The top of a prosthetic forearm near the elbow needs a removable cover that hides the drive and cells, yet lets the upper arm's 70 mm collar sink in when the elbow bends to 145° and 3.5° further into a buffer; the collar's axis runs 7 mm ahead of the elbow axis, and its top lies 42 mm up the upper arm from there. With x from the elbow axis toward the hand and z up, it continues a shell 80 mm wide at x 128 and 86 mm at x 62, with its top at z 30 to 33, and meets the shell's edge on a curve through x 139, z 36, then x 107, z 12, and x 10, z -13.5. Side plates with outer faces 36 mm either side of the middle carry the fork and have an M2.5 thread each at x 13, z 5.5; pivot caps, glued on over these threads, end on a 45 mm radius about x 62, and a cell tray's top corner lies at x 80.4, z 14.4. Beyond x 47 the drive's carriage and its push rods, 12.3 to 15.3 mm either side of the middle, reach up to z -20. The cover meets sweat and knocks, comes off for new cells, and 12 a year are made.

A doubly curved cover with a bowl in it would need a costly mould, and 12 a year can't pay for that. I print it from PA12 powder and paint it.

The outside carries on the shell's surface with a 2.4 mm wall and a 0.3 mm seam, measured upward. Where the edge climbs at the hand's end the seam narrows to about 0.2 mm, so I rub the edge to fit before painting. The bowl follows the collar at full bend. Its radius there is 36.8 mm against the collar's 35 mm, which leaves about 0.5 mm when the buffer is fully pressed. The bowl's wall is 1.6 mm, and its floor is flattened over the cell tray. Shallow lines mark out a lid on it.

Toward the elbow the middle is open for 72.4 mm, and two cheeks run on outside the side plates. Their ends are rounded to follow the pivot caps.

For removal, a 10 mm wide lip slides under the shell at the hand's end. At the elbow two tongues, 2.2 mm thick, lie on the side plates, each with a hole for one M2.5 screw.

The pivot caps cover these screws and block the 8 mm or so that the cover must slide back to free its lip. Under a hard glue the cover couldn't come off for new cells without breaking that joint, so I ask the caps' designer to glue them on with a 1 mm bead of neutral silicone where the rim rests on the side plate, and none on the tongues. A blade run along the rim cuts it from the elbow's side, and it is renewed each time, with a night to cure before the arm is worn. One cap holds the elbow's angle sensor, whose lead runs under the cover: that cap is laid aside without pulling the lead, and the sensor's zero is set again once the cap is back.

The model, in CadQuery:

```python
"""Forearm insert. The elbow axis is Y through the origin and z is up, but the hand lies toward -x: x has the opposite sign to the brief's."""

import math
import cadquery as cq

SEAM, GROOVE = 0.3, 0.4  # between printed covers, and the depth of a line on them
CLEAR = {1.6: 1.8, 2: 2.4, 2.5: 2.9, 3: 3.4, 4: 4.5}
FOREARM = 305
FLEXION_MAX = 145
COLLAR_AHEAD = 7  # of the elbow axis
ROD_T = 3
ROD_Y = 12.3
PLATE_Y, PLATE_T = 33, 3
BULKHEAD_X = -129
BULKHEAD_T = 11
OVERRUN = 3.5  # degrees that the flexion buffer gives
TONGUE_X, TONGUE_Z, TONGUE_T = -13, 5.5, 2.2
CELL, CELL_FOAM = (52, 34, 9), 4  # soft foam over the stack lets it swell by a tenth
TRAY_X = BULKHEAD_X + BULKHEAD_T
TRAY_Z = -19.4
TRAY_WALL = 1.4
CELL_PLAY = 0.4  # at each long edge
TRAY = (CELL[1] + 2 * CELL_PLAY + 2 * TRAY_WALL, CELL[0] / 2 + 0.3 + TRAY_WALL, 3 * CELL[2] + CELL_FOAM + 2 * TRAY_WALL)  # length, half width, height
SHELL_END_R = 29
FOREARM_ROWS = [(-FOREARM, -SHELL_END_R, SHELL_END_R, -SHELL_END_R, SHELL_END_R, (2, 2), 0), (-260, -29, 29, -29, 29, (2, 2), 0), (-210, -30, 30, -30, 29, (2, 2), 0), (-185, -32, 32, -33, 29, (2.1, 2.2), -1),
                (-155, -37, 37, -40, 29, (2.3, 2.7), -3), (-128, -40, 40, -43, 30, (2.5, 2.9), -4), (-95, -42, 42, -45, 33, (2.7, 2.9), -4), (-62, -43, 43, -46, 30, (3, 3), -4),
                (-35, -43, 43, -45, 23, (3.3, 3.2), -4), (-18, -42, 42, -42, 16, (3.5, 3.4), -4), (-8, -42, 42, -39, 14, (3.5, 3.6), -4), (0, -41, 41, -33, 13, (3.5, 4), -4)]
SHELL_WALL = 2.4
INSERT_EDGE = [(-139, 36), (-135, 29.5), (-122, 19.5), (-107, 12), (-86, 4), (-65, -2), (-36, -9), (-10, -13.5)]
SCOOP = [(12, 36.8), (44, 36.8), (70, 30), (90, 19), (100, 8)]  # radii along the upper arm at full flexion
SCOOP_WALL, SCOOP_END, SCOOP_FLOOR, FORK_Y = 1.6, -47, 60, 36.2
CAP_ARM = 17
CAP_ARM_R = 45
CAP_Y = 43
SCOOP_SEAM_X, SCOOP_SEAMS = -60, (22, 30)  # the lines of the scoop's lid: across it, and along it on each side


def section(x, y0, y1, z0, z1, n, mid):
    """The outline across X at x: y0 to y1 wide at height mid, z0 to z1 high. n, above and below: 2 an ellipse, 3 full, 6 nearly square."""
    y, half, edges = (y0 + y1) / 2, (y1 - y0) / 2, []
    for high, power in zip((z1 - mid, z0 - mid), n):
        turns = [k * math.pi / 400 for k in range(401)]
        rise = [abs(math.sin(t)) ** (2 / power) if 0 < k < 400 else 0 for k, t in enumerate(turns)]
        fine = [cq.Vector(x, y + half * math.copysign(abs(math.cos(t)) ** (2 / power), math.cos(t)), mid + high * r) for t, r in zip(turns, rise)]
        run = [0]
        for a, b in zip(fine, fine[1:]):
            run.append(run[-1] + (b - a).Length)
        points = [fine[0]]
        for k in range(1, 12):
            s = run[-1] * k / 12
            i = sum(r <= s for r in run) - 1
            points.append(fine[i] + (fine[i + 1] - fine[i]) * ((s - run[i]) / (run[i + 1] - run[i])))
        points.append(fine[-1])
        ways = [cq.Vector(0, 0, way * high).normalized() * (run[-1] / 12) for way in (1, -1)]
        edges.append(cq.Edge.makeSpline(points, tangents=ways, parameters=list(range(13)), scale=False))
    return cq.Wire.assembleEdges(edges)


def even(rows):
    """Rows at even steps, on curves that pass through the given ones and never overshoot them: a loft through uneven sections bulges."""
    flat = [(*r[:5], *r[5], r[6]) for r in rows]
    steps = [math.hypot(b[0] - a[0], max(abs(v - u) for u, v in zip(a[1:5], b[1:5]))) for a, b in zip(flat, flat[1:])]
    rates = [[(v - u) / h for u, v in zip(a, b)] for a, b, h in zip(flat, flat[1:], steps)]
    slopes = [rates[0], *([2 * p * q / (p + q) if p * q > 0 else 0 for p, q in zip(a, b)] for a, b in zip(rates, rates[1:])), rates[-1]]
    out, count = [], 40
    for i in range(count):
        s, k = i * sum(steps) / (count - 1), 0
        while k < len(steps) - 1 and s > steps[k]:
            s, k = s - steps[k], k + 1
        t, h = s / steps[k], steps[k]
        r = [(1 + 2 * t) * (1 - t) ** 2 * a + t * (1 - t) ** 2 * h * p + t * t * (3 - 2 * t) * b + t * t * (t - 1) * h * q for a, b, p, q in zip(flat[k], flat[k + 1], slopes[k], slopes[k + 1])]
        out.append((*r[:5], (r[5], r[6]), r[7]))
    return out


def laid(rows, wall, past=1.0):
    """The rows, drawn in by wall, and run past the open ends."""
    out = []
    for k, r in enumerate(rows):
        a, b = rows[max(k - 1, 0)], rows[min(k + 1, len(rows) - 1)]
        sides = [r[i] + wall * math.hypot(1, (b[i] - a[i]) / (b[0] - a[0])) * (1 if i % 2 else -1) for i in range(1, 5)]
        out.append((r[0], *sides, *r[5:]))
    out[0] = (out[0][0] - past, *out[0][1:])
    out[-1] = (out[-1][0] + past, *out[-1][1:])
    return out


def forearm_body(wall=0.0):
    """A smooth solid along X through the forearm's rows. With wall: the room inside, which runs past the open ends."""
    rows = laid(FOREARM_ROWS, wall) if wall else FOREARM_ROWS
    return cq.Workplane(obj=cq.Solid.makeLoft([section(*r) for r in even(rows)]))


def oblong(u0, u1, v0, v1):
    return [(u0, v0), (u1, v0), (u1, v1), (u0, v1)]


def along_y(corners, y0, y1):
    """Extrudes an outline drawn in x and z."""
    return cq.Workplane("XZ", origin=(0, y0, 0)).polyline(corners).close().extrude(y0 - y1)


def beyond_edge(edge, lift, far):
    """All that lies between a seam, seen from the side, and the height far."""
    line = [(x, z + lift) for x, z in edge]
    return (
        cq.Workplane("XZ", origin=(0, -50, 0))
        .spline(line)
        .lineTo(20, line[-1][1])
        .lineTo(20, far)
        .lineTo(line[0][0], far)
        .close()
        .extrude(-100)
    )


def scoop(wall):
    """The room that the collar takes at full flexion. Its floor has a flat over the cells"""
    rim = [(r + wall, z) for z, r in SCOOP]
    end = (rim[-1][0] - rim[-2][0], rim[-1][1] - rim[-2][1])
    room = (
        cq.Workplane("XZ")
        .spline(rim[1:], tangents=[(0, 1), end])
        .lineTo(0, rim[-1][1])
        .lineTo(0, rim[0][1])
        .lineTo(*rim[0])
        .close()
        .revolve(360, (0, 0, 0), (0, 1, 0))
        .translate((-COLLAR_AHEAD, 0, 0))
        .rotate((0, 0, 0), (0, 1, 0), 90 - FLEXION_MAX - OVERRUN / 2)
    )
    tilt = math.radians(SCOOP_FLOOR)
    floor = cq.Plane(origin=(TRAY_X + TRAY[0], 0, TRAY_Z + TRAY[2]), xDir=(0, 1, 0), normal=(math.sin(tilt), 0, math.cos(tilt)))
    above = cq.Workplane(floor).workplane(offset=SCOOP_WALL - wall).rect(400, 400).extrude(300)
    return room.intersect(above)


def insert_end(gap):
    """The rounded end of the insert's cheek, which the cap's arm follows."""
    return cq.Workplane("XZ", origin=(0, -50, 0)).center(-CAP_ARM - CAP_ARM_R, 0).circle(CAP_ARM_R - gap).extrude(-100)


liner = (
    scoop(SCOOP_WALL)
    .intersect(forearm_body(SHELL_WALL / 2))
    .cut(along_y(oblong(SCOOP_END, 30, -60, 60), -50, 50))
)
for side in (-1, 1):  # room for the side plates and the push rods
    liner = liner.cut(along_y(oblong(-100, 0, -40, 5), side * (PLATE_Y - SEAM), side * 50))
    liner = liner.cut(along_y(oblong(-62, 0, -40, -14), side * (ROD_Y - 1), side * (ROD_Y + ROD_T + 1)))
liner = liner.cut(along_y(oblong(SCOOP_END - 7, 0, -40, -14), -ROD_Y, ROD_Y))  # and for the carriage

seams = along_y(oblong(SCOOP_SEAM_X - SEAM, SCOOP_SEAM_X + SEAM, -30, 40), -FORK_Y, FORK_Y)
for y in (*SCOOP_SEAMS, *(-y for y in SCOOP_SEAMS)):
    seams = seams.union(along_y(oblong(SCOOP_SEAM_X, SCOOP_END, -30, 40), y - SEAM, y + SEAM))
seams = seams.intersect(scoop(GROOVE))

forearm_insert = (
    forearm_body()
    .cut(forearm_body(SHELL_WALL))
    .intersect(beyond_edge(INSERT_EDGE, SEAM, 60))
    .union(liner)
)
for side in (-1, 1):  # roots of the tongues
    forearm_insert = forearm_insert.union(along_y(oblong(-23, -CAP_ARM, 1.8, 7), side * FORK_Y, side * (CAP_Y - 2.6)))
forearm_insert = (
    forearm_insert.cut(scoop(0))
    .cut(seams)
    .cut(along_y(oblong(SCOOP_END + 3, 5, -30, 60), -FORK_Y, FORK_Y))
    .cut(along_y(oblong(-30, 5, -30, 25), -50, 50).cut(insert_end(SEAM)))
)

# the tabs under the pivot caps that are screwed to the side plates
for side in (-1, 1):
    face = side * (PLATE_Y + PLATE_T)
    tongue = along_y([(-19, 1.8), (-9, 1.8), (-9, 9), (-17, 9), (-19, 6.5)], face, face + side * TONGUE_T)
    screw = cq.Workplane("XZ", origin=(TONGUE_X, face, TONGUE_Z)).circle(CLEAR[2.5] / 2).extrude(-side * TONGUE_T)
    forearm_insert = forearm_insert.union(tongue).cut(screw)

lip = along_y([(-140, 24.9), (-126, 24.9), (-126, 28.6), (-130, 28.6), (-130, 26.5), (-140, 26.5)], -5, 5)  # lip under the shell
result = forearm_insert.union(lip)
```
